This carriage moves a wafer-lifting stage ±7.5 along x; stage and carriage together weigh about 0.5 kg. Origin: middle of the rail runner's mounting face, z away from the rail.

- Runner: 40 x 20, M3 threads 3 deep at (±8, ±7.5), ground reference side at y −10.
- End bumpers: faces at x ±30.5, z −3.5 to −0.5, 10 wide. They must not strike the runner's plastic caps.
- Lead screw nut: axis y 16, z 6; flange against x 25.5, two M2.5 screws 7 each side; Ø9 body reaching back to x 12.5. Peak thrust 80 N.
- Lifting stage: a plate against x −25.5. M3 screws at (y, z) 5.5, 6 and −4, 6; Ø2.5 dowels at 11, 3 and −9.5, 9.
- Switch flag: two M2 screws at x −23 and −18, z 6, against y 18.

150 a year, in clean air.

Everything here has to be square to the rail, so one plate of 6061, 12 mm thick, carries all the seats. Runner face, shoulder and stage end are milled in one set-up, and the part is black anodised.

A shoulder 26 mm long and 3 mm high lies against the runner's reference side, and so sets the direction. The 80 N of thrust acts 16 mm to the side, a twist of 1.3 N m, which the runner takes.

At both ends a rib reaches to x ±23, 3 mm past the caps, and meets the bumper first. Counterbores leave 3.5 mm under the runner's screw heads, so M3 x 6 enters 2.5 mm of the 3 mm thread.

The nut sits in a 10 mm thick lug. Its hole is 9.4 mm, so the nut can find its screw before it is tightened, and a relief in the carriage's side clears its tail. The dowel holes are reamed tight at 2.48 mm.

The model, in OpenSCAD:

```openscad
// Shift carriage.

$fn = 96;
eps = 0.01;

// Rotations that point a tool's z axis that way
DOWN = [180, 0, 0];
RIGHT = [0, 90, 0];
LEFT = [0, -90, 0];
FRONT = [90, 0, 0];
BOTH = [-1, 1];
PITCH = [[2, 0.4], [2.5, 0.45], [3, 0.5]];
CLEARANCE = 3.4;  // M3, ISO 273 medium
COUNTERBORE = 6;
CORNER_R = 3.5;
CHIP_ROOM = 1;  // drilled past a reamer
POINT = 0.19;  // length of a 140 degree drill point, for each mm of diameter
DOWEL_L = 8;
DOWEL_DEEP = DOWEL_L / 2 + 0.5;
DOWEL_TIGHT = 2.48;
DECK_Z = 94.5;
RUNNER_W = 20;
RUNNER_H = 10;
RUNNER_HOLES = [for (a = BOTH, b = BOTH) [8 * a, 7.5 * b]];
SLIDE_HALF = RUNNER_W / 2 + 1.5;
SLIDE_T = 12;
SLIDE_GRIP = 3.5;
DATUM_SIDE = -1;  // the ground reference side of rail and runner
DATUM_L = 26;  // a carriage's shoulder, which lies against that side
DATUM_H = 3;
DATUM_BACK = RUNNER_W / 2 + 3;
STRIKER_FROM = 20.5;  // its ribs beyond the runner's wipers, which meet the stops
STRIKER_REACH = 23;
LUG_T = 10;  // carries the nut
LUG_W = 20;
RAIL_STOP_W = 18;
AXIS_H = 16;
NUT_HOLE_D = 9.4;  // the nut finds its screw before it is tightened
NUT_SCREW = 7;
NUT_TAP = 6.2;
SHIFT_X = -97.5;  // middle of the rail
SHIFT_Y = -40;
SHIFT_SCREW_Y = -56;
SHIFT_FLAG_Y = -58;
SHIFT_LUG_X = -72;
NUT_RELIEF_L = 4.6;  // in the carriage's side, for the nut's tail
NUT_RELIEF_W = 2.6;
NUT_RELIEF_R = 2.2;
LIFT_FACE_X = -123;
LIFT_PLATE_YS = [-45.5, -36];  // its screws
LIFT_PLATE_TAP = 8.5;
DOWELS = [for (i = [0, 1])
    [LIFT_FACE_X, LIFT_PLATE_YS[i] + 5.5 * BOTH[i], DECK_Z - AXIS_H - 3 * BOTH[i]]];
FLAG_SCREW = 2.5;
FLAG_TAP = 5;

end = LIFT_FACE_X - SHIFT_X;
lug = SHIFT_LUG_X - SHIFT_X;
half = SLIDE_HALF;
screw = SHIFT_Y - SHIFT_SCREW_Y;
flag = SHIFT_Y - SHIFT_FLAG_Y;
relief_x = lug - LUG_T - NUT_RELIEF_L;
relief_y = half - NUT_RELIEF_W;

// A clockwise quarter circle, for an inner corner of the outline
function quarter(centre, r, from) =
    [for (i = [0 : $fn / 4]) let (a = from - 360 * i / $fn) centre + r * [cos(a), sin(a)]];

module block(xs, ys, zs) {
    translate([min(xs), min(ys), min(zs)])
        cube([abs(xs[1] - xs[0]), abs(ys[1] - ys[0]), abs(zs[1] - zs[0])]);
}

module drill(points, way, d, depth) {
    for (point = points)
        translate(point) rotate(way) translate([0, 0, -eps])
            cylinder(d = d, h = depth + eps);
}

// A blind thread; its core hole goes run_out pitches deeper.
module tap(points, way, d, depth, run_out = 3) {
    pitch = lookup(d, PITCH);
    drill(points, way, d, depth);
    drill(points, way, d - pitch, depth + run_out * pitch);
}

// A blind fit; its drill goes deeper than the reamer, and leaves its point.
module ream(points, way, d, depth) {
    core = round((d - 0.1) * 10) / 10;
    deep = depth + CHIP_ROOM;
    for (point = points)
        translate(point) rotate(way)
            rotate_extrude()
                polygon([[0, -eps], [d / 2, -eps], [d / 2, depth], [core / 2, depth],
                         [core / 2, deep], [0, deep + POINT * core]]);
}

module counterbore(points, way, through, sink) {
    drill(points, way, CLEARANCE, through + eps);
    drill(points, way, COUNTERBORE, sink);
}

module outline() {
    polygon(concat(
        [[end, -DATUM_BACK], [lug, -DATUM_BACK],
         [lug, screw + LUG_W / 2], [lug - LUG_T, screw + LUG_W / 2]],
        quarter([lug - LUG_T - NUT_RELIEF_R, relief_y + NUT_RELIEF_R], NUT_RELIEF_R, 0),
        quarter([relief_x + NUT_RELIEF_R, relief_y + NUT_RELIEF_R], NUT_RELIEF_R, -90),
        [[relief_x, half]],
        quarter([end + LUG_T + CORNER_R, half + CORNER_R], CORNER_R, -90),
        [[end + LUG_T, flag], [end, flag]]
    ));
}

// The shoulder is held against the runner's reference side while the screws are tightened.
// The strikers keep the stops off the runner's caps.
module runner_shoulders() {
    block([-DATUM_L / 2, DATUM_L / 2],
          [RUNNER_W / 2 * DATUM_SIDE, DATUM_BACK * DATUM_SIDE], [-DATUM_H, eps]);
    for (side = BOTH)
        block([STRIKER_FROM * side, STRIKER_REACH * side],
              [-RAIL_STOP_W / 2, RAIL_STOP_W / 2], [-DATUM_H, eps]);
}

module runner_screws() {
    counterbore([for (p = RUNNER_HOLES) [p[0], p[1], SLIDE_T]], DOWN, SLIDE_T, SLIDE_T - SLIDE_GRIP);
}

module nut_seat(x, y, way) {
    drill([[x, y, AXIS_H - RUNNER_H]], way, NUT_HOLE_D, LUG_T + eps);
    tap([for (s = BOTH) [x, y + NUT_SCREW * s, AXIS_H - RUNNER_H]], way, 2.5, NUT_TAP);
}

module flag_seat(x, y) {
    tap([for (s = BOTH) [x + FLAG_SCREW * s, y, AXIS_H - RUNNER_H]], FRONT, 2, FLAG_TAP);
}

difference() {
    union() {
        linear_extrude(SLIDE_T) outline();
        runner_shoulders();
    }
    runner_screws();
    nut_seat(lug, screw, LEFT);
    flag_seat(end + LUG_T / 2, flag);
    tap([for (y = LIFT_PLATE_YS) [end, SHIFT_Y - y, SLIDE_T / 2]], RIGHT, 3, LIFT_PLATE_TAP);
    ream([for (p = DOWELS) [end, SHIFT_Y - p[1], DECK_Z - RUNNER_H - p[2]]],
         RIGHT, DOWEL_TIGHT, DOWEL_DEEP);
}
```
